The front cover of our 250 kg chain hoist shuts off the room with the limit switches and the control board. Dust and jets of water (IP55) must stay out of it, and oil from the chain gets on the joint. Please design the seal between cover and housing; we build 2,000 hoists a year.

The housing's face is milled flat. The cover's rim is plastic, as moulded, with a wall of 3.4 mm. It is 123 mm wide and 117 mm high, with corners of 10 mm radius; its upright sides bow out by 1 mm, top and bottom by 1.5 mm. The housing's opening behind it has the same form and measures 112 x 106 mm.

Four M5 screws hold the cover, 50.5 mm to each side of the middle and 48.5 mm above and below it. They enter bosses 13 mm across in the corners of the opening. In the cover each screw runs down a 10.2 mm well that is open at the rim, and water can follow it. The well's middle stands 0.8 mm farther out to the side than the screw's.

Two paths have to be shut: the joint all round, and the four screw wells. One flat frame of NBR does both. NBR stands oil, and a steel-rule die cuts the frame from sheet at little cost for 2,000 a year.

It is 1 mm thick, to take up the unevenness of a moulded rim that is held only at its corners.

The outer edge stays 0.3 mm inside the cover's, so that no rubber shows. The band is 4.7 mm wide. It runs under the whole wall but for that edge, and ends just short of the housing's opening, so nothing hangs into the room.

The screws stand inside the band, 11 mm from the cover's sides. In each corner the rubber therefore widens into a lobe of 6.5 mm radius about the screw, and a radius of 3 mm blends it into the band. It covers the 10.2 mm well and is just as wide as the 13 mm boss. At the narrowest place, toward the upright side, it reaches 1.2 mm past the well's edge. The screws' play, 0.25 mm in the gasket and as much in the cover, can take 0.5 mm of that, so at least 0.7 mm is left to shut the well. A 6 mm lobe with a 2 mm blend would reach only 0.6 mm past the edge, and the play could leave 0.1 mm of it. The screw holes are 5.5 mm, and they also keep the gasket in place during assembly.

CAD program (CadQuery, mm):

```python
"""Front gasket. The cover's middle lies at x = -51.5, y = 0, since x counts from the hoist's load line; y points up, and z from the housing to the cover."""

import cadquery as cq

SIDES = (-1, 1)
GASKET_T = 1
FRONT_X = -51.5
FRONT_W = 123
FRONT_H = 117
FRONT_SCREWS = [(FRONT_X + a * 50.5, b * 48.5) for a in SIDES for b in SIDES]


def barrel(width, height, crown, radius, x=0):
    """A rectangle with crowned sides and round corners."""
    a, b = width / 2 - crown[0], height / 2 - crown[1]
    return (
        cq.Sketch()
        .arc((x + a, -b), (x + width / 2, 0), (x + a, b))
        .arc((x + a, b), (x, height / 2), (x - a, b))
        .arc((x - a, b), (x - width / 2, 0), (x - a, -b))
        .arc((x - a, -b), (x, -height / 2), (x + a, -b))
        .assemble()
        .reset()
        .vertices()
        .fillet(radius)
        .reset()
    )


def lobed(sketch, centres, d, radius):
    """A room's outline, less round bosses that blend into its wall."""
    return (
        sketch.push(centres)
        .circle(d / 2, mode="s")
        .reset()
        .clean()
        .vertices()
        .fillet(radius)
        .reset()
    )


def front_section(inset=0):
    return barrel(FRONT_W - 2 * inset, FRONT_H - 2 * inset, (1, 1.5), 10 - inset, FRONT_X)


outer = front_section(0.3)
inner = front_section(5)
screws = FRONT_SCREWS
thickness = GASKET_T

# The lobes are as wide as the housing's bosses, so that the screws' play can't open the cover's wells
room = cq.Workplane("XY").placeSketch(lobed(inner, screws, 13, 3)).extrude(thickness)

result = (
    cq.Workplane("XY")
    .placeSketch(outer)
    .extrude(thickness)
    .cut(room)
    .pushPoints(screws)
    .circle(2.75)
    .cutThruAll()
)
```
